Between its two end pulleys, the lower run of a toothed rubber track needs wheels that press it onto the glass. Please design that wheel.

It turns on a fixed stainless pin, 11.75 mm across, between two side plates whose inner faces are 84 mm apart. The track is centred between them and 60 mm wide. The pin's axis is 22 mm above the tips of the track's teeth, on which the wheel runs. In the middle of the track a guide rib 10 mm wide stands 2.6 mm above those tips, and the wheel should help to keep it in line.

One wheel may have to carry 180 N at a track speed of 20 m/min. It works in dirty water with no greasing, and should be cheap to replace. We use 800 a year.

Load and speed are low enough for a plain bore. Over its full length the pressure is 180 / (12 x 81.5) = 0.18 MPa, and the wheel turns at about 145 rpm. I turn it in one piece from PA6 rod, which needs neither bearings nor grease, and ream the bore to 12 mm for 0.25 mm of running play.

The rolling face is 44 mm across and 60 mm wide, to match the track. A groove 11 mm wide and 4 mm deep takes the guide rib with 0.5 mm at each side and 1.4 mm below.

Narrow 20 mm bosses reach toward the side plates and keep the wheel central without spacers. Nylon swells in water by up to 2.5 %, about 2 mm over this length. The wheel is therefore 81.5 mm long, which leaves 2.5 mm between the plates when dry.

The model, in build123d:

```python
"""Road wheel."""

from math import hypot, radians, sin, tan
from build123d import *

LEAD = 0.5
COLLAR_D = 20
TRACK_W = 60
GUIDE_W = 10
GUIDE_H = 6
SIDE_U = 42  # inner face of a side plate from the track's middle
ROAD_D = 44
ROAD_BORE = 12
ROAD_END_PLAY = 1.25


def outline(points):
    """A closed outline through (x, y) or (x, y, corner radius)."""
    corners = []
    for k, point in enumerate(points):
        here = Vector(point[:2])
        back, on = ((Vector(points[i % len(points)][:2]) - here).normalized() for i in (k - 1, k + 1))
        radius, half = point[2] if len(point) > 2 else 0, radians(back.get_angle(on)) / 2
        corners.append((here + back * radius / tan(half), here + (back + on).normalized() * radius * (1 / sin(half) - 1), here + on * radius / tan(half)) if radius else (here,))
    with BuildSketch() as sketch:
        with BuildLine():
            for corner, following in zip(corners, corners[1:] + corners[:1]):
                if len(corner) == 3:
                    ThreePointArc(*corner)
                if (following[0] - corner[-1]).length > 1e-6:
                    Line(corner[-1], following[0])
        make_face()
    face = sketch.sketch.face()
    return face if face.normal_at().Z > 0 else -face


def chamfered(points):
    """(radius, z) or (radius, z, chamfer) as plain points."""
    result = []
    for k, point in enumerate(points):
        for other in (points[k - 1], points[(k + 1) % len(points)]) if len(point) > 2 else ():
            share = point[2] / hypot(other[0] - point[0], other[1] - point[1])
            result.append((point[0] + (other[0] - point[0]) * share, point[1] + (other[1] - point[1]) * share))
        result += [point] * (len(point) == 2)
    return result


def half_section(points):
    return Plane.XZ * outline(chamfered(points))


def guide_groove(radius, depth):
    """Points of the groove in which the track's guide rib runs."""
    return [(radius, -GUIDE_W / 2 - 0.5), (radius - depth, -GUIDE_W / 2 - 0.5), (radius - depth, GUIDE_W / 2 + 0.5), (radius, GUIDE_W / 2 + 0.5)]


def both_ends(half):
    """Points of a round piece that is alike at both ends, from those of its upper half."""
    return [(r, -z, *rest) for r, z, *rest in half[::-1]] + half


ROAD_HALF = [(ROAD_D / 2, TRACK_W / 2, 1), (COLLAR_D / 2, TRACK_W / 2), (COLLAR_D / 2, SIDE_U - ROAD_END_PLAY, LEAD), (ROAD_BORE / 2, SIDE_U - ROAD_END_PLAY, LEAD)]
ROAD_WHEEL = both_ends(ROAD_HALF)[:4] + guide_groove(ROAD_D / 2, GUIDE_H - 2) + ROAD_HALF
points = ROAD_WHEEL

with BuildPart() as piece:
    revolve(half_section(points))

result = piece.part
```
